- 300 a year, for the base of a robot arm whose head turns a little more than a full circle.
- Job: a loose block, pushed along a curved groove by the head's dog until the groove's end stops both.
- Datum: turn axis; heights from the groove's floor.
- Groove, in cast iron: radii 175.75 to 218.25, 20 mm deep, ends at ±54.5°, corner radius 5.
- The head's flat underside passes at height 66.
- The dog starts opposite the groove's middle. On either side it carries a steel tube, Ø31.75, at height 43 and about radius 196, whose end reaches 34.5° ahead of the dog's middle.
- The head must stop at 182° either way.
- Load: 70 kN from a tube in an overrun, 22 kN from the drive alone.

The stopping angle sets the block's length. If it spans h to either side of its middle, the head stops at 180 - 34.5 - h + 54.5 - h degrees. For 182° that makes h = 9°, so the block is an 18° piece of a ring.

Radii of 176 and 218 leave 0.25 mm of play on each side. The 5 mm corners match the groove's, so the end faces bear flat. A height of 65 mm leaves 1 mm under the head, which therefore keeps the block from tipping out. It also puts the whole tube, from 27 to 59 mm up, against solid steel.

The block must outlast many tubes. At 70 kN its flat end bears 70,000 / (32 × 20) = 109 MPa on average in the groove, well within C45. It is milled from a block, and has no holes or fixings.

The model, in CadQuery:

```python
"""Stop slide."""

import math
import cadquery as cq


def polar(radius, angle, centre=(0, 0)):
    return (centre[0] + radius * math.cos(math.radians(angle)), centre[1] + radius * math.sin(math.radians(angle)))


def sector(inner, outer, half, corner, height):
    """Part of a ring about the origin, so many degrees to either side of +Y, with rounded corners."""
    return (
        cq.Workplane("XY")
        .moveTo(*polar(inner, 90 - half))
        .lineTo(*polar(outer, 90 - half))
        .threePointArc(polar(outer, 90), polar(outer, 90 + half))
        .lineTo(*polar(inner, 90 + half))
        .threePointArc(polar(inner, 90), polar(inner, 90 - half))
        .close()
        .extrude(height)
        .edges("|Z")
        .fillet(corner)
    )


SLIDE_H = 65
SLIDE = (176, 218, 9, 5)

result = sector(*SLIDE, SLIDE_H)
```
